A rope drum turns a leg joint through up to 155°. Two discs flank its link, whose 44 mm radius keeps the inner fall in its groove; this is one. Datum: pivot axis and link face; angles run anticlockwise from +x, seen from outside.

- Shaft 22 mm; its 24 mm collar may lie on this side, and tapers off within 1.4 mm of the link. Dowel 6 mm at radius 30, 65°, reaching 9.5 mm from the link. M4 button-head screws at radius 26, 175° and 350°.
- 2.5 mm ropes run at 42 mm radius: two falls 1.4 and 4.1 mm from the link, a tail at 8.5.
- The falls turn inward to a thimble of 6.5 mm rim radius, at radius 22, 220°.
- The tail ends in an M4 stud along x, at y = −26, 5.25 from the link. Springs 10 mm across and a nut pull it toward −x, with 1.5 kN at most. A socket up to 10 mm across must reach the nut along x.
- A guard is held by an M3 screw along y, at x = −3.5, 6.3 from the link.
- Room: 11 mm from the link, 45 mm radius.
- 320 a year.

The rim carries three ropes in 10.5 mm of width, which leaves 0.5 mm to the housing. The two falls lie 2.7 mm apart, exactly one groove width, so there is no flange between them. They share a pull; a flange 1.7 mm thick parts them from the tail. The grooves are rounded to bed the rope.

A notch cuts away the rim between the ropes' ends. Its rounded horns lead the falls to the thimble and the tail to its stud. In it stands a 7 mm bridge that seats the springs, with the nut in the open for a socket. The guard's thread is in the same bridge.

At 1.5 kN the tail turns the disc with 63 N m. The dowel takes this at 30 mm radius as 2.1 kN, or 37 MPa on the 6 × 9.5 mm that it fills in the disc. Aluminium 7075-T6 bears that easily. Three 16 mm windows save mass.

It is turned and grooved from bar, then milled, drilled and tapped.

The model, in OpenSCAD:

```openscad
// Drum disc.

$fn = 96;

PIN_SLIP = 0.02;
CLEAR = 4.5;  // M4
CAP_HEAD = 7;  // ISO 4762, M4
DRUM_R = 42;
ROPE_D = 2.5;
GROOVE_W = 2.7;
FLANGE_H = 1;
DRUM_X_UPPER = [6.9, 9.6];  // the falls lie close together, between the link and a flange
DRUM_X_LOWER = 14;
DRUM_LAND_R = 41.5;
THIMBLE_R = 5.5;
THIMBLE_AT = [22, 220];
STUD_AT = [21, -26];
// the stud's seat in the drum, and the recess that its barrel draws into
STUD_BRIDGE = [0, -7];
BRIDGE_TOP = -38;
STUD_HOLE = 4.3;
STUD_RECESS = 3;
// the bends that lead the rope in from the drum's rim
HORN_R = 10;
HORN_AT = 31.8;
HORN_ANGLE_UPPER = 184;
HORN_ANGLE_LOWER = 360 + asin((STUD_AT.y + HORN_R) / HORN_AT);
LINK_T = 11;
DISC_T = 10.5;
GUARD_X = 11.8;
DISC_PIN_R = 30;
DISC_PIN_D = 6;
DISC_PIN_ANGLE = 65;
WINDOW_R = 26;
WINDOW_D = 16;
WINDOW_ANGLES = [31, 99, 141];
DISC_SCREW_ANGLES = [350, 175];
DISC_SCREW_SUNK = 3.5;
SHAFT_D = 22;
DISC_LEAD = 1.6;

eps = 0.01;
rim = DRUM_R + FLANGE_H;
root = DRUM_R - ROPE_D / 2;
near = STUD_BRIDGE[0];
far = STUD_BRIDGE[1];

function polar(r, angle, from = [0, 0]) = from + r * [cos(angle), sin(angle)];
function unit(v) = v / norm(v);
function xy(c) = [c.x, c.y];

// The points of an arc of radius r that rounds the corner p between a and b.
function bend(a, p, b, r, steps = 24) =
    let (
        back = unit(a - p),
        on = unit(b - p),
        half = acos(back * on) / 2,
        centre = p + unit(back + on) * r / sin(half),
        start = p + back * r / tan(half) - centre,
        first = atan2(start.y, start.x),
        turn = sign(cross(-back, on)) * (180 - 2 * half)
    )
    [for (k = [0 : steps]) polar(r, first + turn * k / steps, centre)];

// A face through corners [u, v] or [u, v, radius].
module outline(corners) {
    n = len(corners);
    polygon([
        for (k = [0 : n - 1])
            let (c = corners[k])
            each len(c) < 3
                ? [c]
                : bend(xy(corners[(k + n - 1) % n]), xy(c), xy(corners[(k + 1) % n]), c[2])
    ]);
}

// A round groove that beds the rope, in half section.
module groove(z) {
    half = GROOVE_W / 2;
    translate([root + half, z]) {
        circle(r = half, $fn = 32);
        translate([0, -half]) square([5, GROOVE_W]);
    }
}

function horn_middle(first) = polar(HORN_AT, first);

// Where on the upper horn a tangent to it and the thimble begins, given the sum of their radii.
function to_thimble(apart) =
    let (d = polar(THIMBLE_AT[0], THIMBLE_AT[1]) - horn_middle(HORN_ANGLE_UPPER))
    360 + atan2(d.y, d.x) - acos(apart / norm(d));

// Where the groove's flanges run out, and the rounded corner that the rope follows inward.
function horn_corners(first, last) =
    let (
        r = HORN_R - ROPE_D / 2,
        half = (last - first) / 2,
        middle = horn_middle(first)
    )
    [
        polar(20, first - sign(half) * 90, polar(r, first, middle)),
        concat(polar(r / cos(half), first + half, middle), [r])
    ];

// What is cut off the disc's rim: from one horn round the thimble, over the stud's bridge
// and along its bed to the other.
module drum_notch() {
    u = STUD_AT.x;
    v = STUD_AT.y;
    last = to_thimble(HORN_R + THIMBLE_R + 0.5);
    upper = horn_corners(HORN_ANGLE_UPPER, last);
    lower = horn_corners(HORN_ANGLE_LOWER, 270);
    bay = polar((far - upper[1].x) / cos(last + 90), last + 90, xy(upper[1]));
    recess = [
        [near, v - 4.5, 1],
        [near - STUD_RECESS, v - 3.2, 2],
        [near - STUD_RECESS, v + 3.2, 2],
        [near + 1, v + 5, 4]
    ];
    stud_bed = concat(
        [[bay.x, bay.y, 8], [far, BRIDGE_TOP, 1], [near, BRIDGE_TOP, 1]],
        recess,
        [[u - 4, v + 5, 10], [u + 1.5, v + 3.5, 4], [u + 5, v + ROPE_D / 2, 4]]
    );
    outline(concat(
        upper,
        stud_bed,
        [lower[1], lower[0], [2 * rim, -rim - 1], [-2 * rim, -rim - 1]]
    ));
}

module section() {
    falls = [for (x = DRUM_X_UPPER) x - LINK_T / 2];
    tail = DRUM_X_LOWER - LINK_T / 2;
    difference() {
        union() {
            square([DRUM_LAND_R, DISC_T]);
            translate([0, falls[1]]) square([rim, DISC_T - falls[1]]);
        }
        for (z = concat(falls, [tail])) groove(z);
    }
}

module through(d) {
    translate([0, 0, -eps]) cylinder(d = d, h = DISC_T + 2 * eps);
}

// Counterbored seats for screw heads; the disc's take M4 button heads.
module counterbored() {
    through(CLEAR);
    translate([0, 0, DISC_T - DISC_SCREW_SUNK])
        cylinder(d = CAP_HEAD + 1, h = DISC_SCREW_SUNK + eps);
}

// It lies on the link with z = 0. With the guard off, the stud's nut is reached through
// the housing's mouth.
module drum_disc() {
    difference() {
        rotate_extrude($fn = 180) section();

        translate([0, 0, -eps]) linear_extrude(DISC_T + 2 * eps) drum_notch();

        // the stud's hole through the bridge
        translate([far - eps, STUD_AT.y, DISC_T / 2])
            rotate([0, 90, 0]) cylinder(d = STUD_HOLE, h = near - far + eps);

        // the guard's screw hole, up to the stud
        translate([(near + far) / 2, BRIDGE_TOP - eps, GUARD_X - LINK_T / 2])
            rotate([-90, 0, 0]) cylinder(d = 3, h = STUD_AT.y - BRIDGE_TOP + eps);

        for (a = WINDOW_ANGLES)
            translate(polar(WINDOW_R, a)) through(WINDOW_D);

        translate(polar(DISC_PIN_R, DISC_PIN_ANGLE)) through(DISC_PIN_D + PIN_SLIP);

        // the shaft's bore and its lead
        through(SHAFT_D);
        translate([0, 0, -eps])
            cylinder(r1 = SHAFT_D / 2 + DISC_LEAD + eps, r2 = SHAFT_D / 2, h = DISC_LEAD + eps);

        for (a = DISC_SCREW_ANGLES)
            translate(polar(WINDOW_R, a)) counterbored();
    }
}

drum_disc();
```
